Design the bar that bridges a tank door's opening and takes the pull of the clamping screw. Datum: the flange's outer face, on the screw's axis.

- Opening: oval, 440 x 340 mm. The flange is flat out to 520 x 420 mm.
- Screw: 20 mm in diameter, threaded from 67 to 157 mm above the datum. A nut 37 mm long, with a bearing face 27 mm across, presses on the bar and must back off 15 mm with its thread fully engaged.
- A swivel block under the bar reaches 27 mm up.

Shut, the bar stands across the short axis. To open, it is turned a quarter by hand and must drop through the opening's length. An arm then lies beside it, its near face 12 mm off the centre line, and rises well clear beyond 180 mm from the screw.

Pull: 7.1 kN. Wet, washed daily. 2,000 a year.

The feet must stand between 170 and 210 mm from the screw. Round feet of 30 mm at 390 mm centres cover 180 to 210. Over them the bar is 420 mm long, so it drops through 440.

Each foot carries 3.55 kN. The beams are 12 mm thick, which leaves 6 mm to the arm, and the depth gives the strength: 40 mm at the boss. The worst section is 43 mm out, where 3,550 N x 152 mm / (12 x 37.3² / 6) = 194 MPa. Cast 304 yields at 205, so there is little to spare; 10 mm would fail at 233.

The nut's seat is 90 mm up, which leaves thread for backing off, and the boss's underside, at 50 mm, clears the block. The beams' top edges slope 8.5 degrees down to the feet.

Investment casting makes boss, beams and feet in one piece, with blends. The 40 mm boss is drilled 20.5 mm and ground square to the soles.

The part in FreeCAD (millimetres):

```python
"""Crossbar."""

from math import radians, tan
import FreeCAD as App
import Part
from FreeCAD import Vector

BAR_L, BAR_TOP, BAR_END_R, BAR_END_DEPTH = 412, 90, 5, 34
BAR_T, BAR_DEPTH = 12, 40
BAR_SLOPE, BAR_CROWN, BAR_SOFFIT, BAR_HEEL = 8.5, 50, 86, 362  # the beams fall from a level crown and soffit to the feet
BOSS_D, BOSS_BLEND, BOSS_BORE = 40, 8, 20.5
FOOT_D, FOOT_H, FOOT_SPAN, FOOT_BLEND = 30, 27, 390, 3


def crossbar_foot():
    """A round foot, whose top blends into the sides and the end of the beam."""
    foot = Part.makeCylinder(FOOT_D / 2, FOOT_H + FOOT_BLEND)
    for block in (
        Part.makeBox(FOOT_D, 2 * FOOT_D, FOOT_D, Vector(BAR_T / 2, -FOOT_D, FOOT_H)),
        Part.makeBox(FOOT_D, 2 * FOOT_D, FOOT_D, Vector(-BAR_T / 2 - FOOT_D, -FOOT_D, FOOT_H)),
        Part.makeBox(2 * FOOT_D, FOOT_D, FOOT_D, Vector(-FOOT_D, (BAR_L - FOOT_SPAN) / 2, FOOT_H)),
    ):
        long_edges = [e for e in block.Edges if e.Length > 1.5 * FOOT_D]
        foot = foot.cut(block.makeFillet(FOOT_BLEND, long_edges))
    return foot


crown, heel, end = BAR_CROWN / 2, BAR_HEEL / 2, BAR_L / 2
under, fall = BAR_TOP - BAR_DEPTH, tan(radians(BAR_SLOPE))
end_top = BAR_TOP - (end - crown) * fall
foot = crossbar_foot().translated(Vector(0, FOOT_SPAN / 2, 0))

plan = Part.makeCylinder(BOSS_D / 2, BAR_TOP).fuse(
    Part.makeBox(BAR_T, BAR_L, BAR_TOP, Vector(-BAR_T / 2, -BAR_L / 2, 0))
).removeSplitter()
plan = plan.makeFillet(BOSS_BLEND, [e for e in plan.Edges if BAR_T < abs(e.CenterOfMass.y) < BOSS_D])

half = [
    (BAR_SOFFIT / 2, under), (heel, BAR_TOP - (heel - crown) * fall - BAR_END_DEPTH), (heel, FOOT_H), (end, FOOT_H),
    (end, end_top), (crown, BAR_TOP),
]
outline = half + [(-y, z) for y, z in reversed(half)]
points = [Vector(-BOSS_D, y, z) for y, z in outline + outline[:1]]
side = Part.Face(Part.makePolygon(points)).extrude(Vector(2 * BOSS_D, 0, 0))
end_edges = [
    e for e in side.Edges
    if abs(e.CenterOfMass.y) > end - 0.001 and e.CenterOfMass.z > end_top - 0.001
]
side = side.makeFillet(BAR_END_R, end_edges)

bar = (
    plan.common(side)
    .fuse(foot)
    .fuse(foot.rotated(Vector(0, 0, 0), Vector(0, 0, 1), 180))
    .cut(Part.makeCylinder(BOSS_BORE / 2, BAR_TOP))
    .removeSplitter()
)

result = bar
Part.show(result)
```
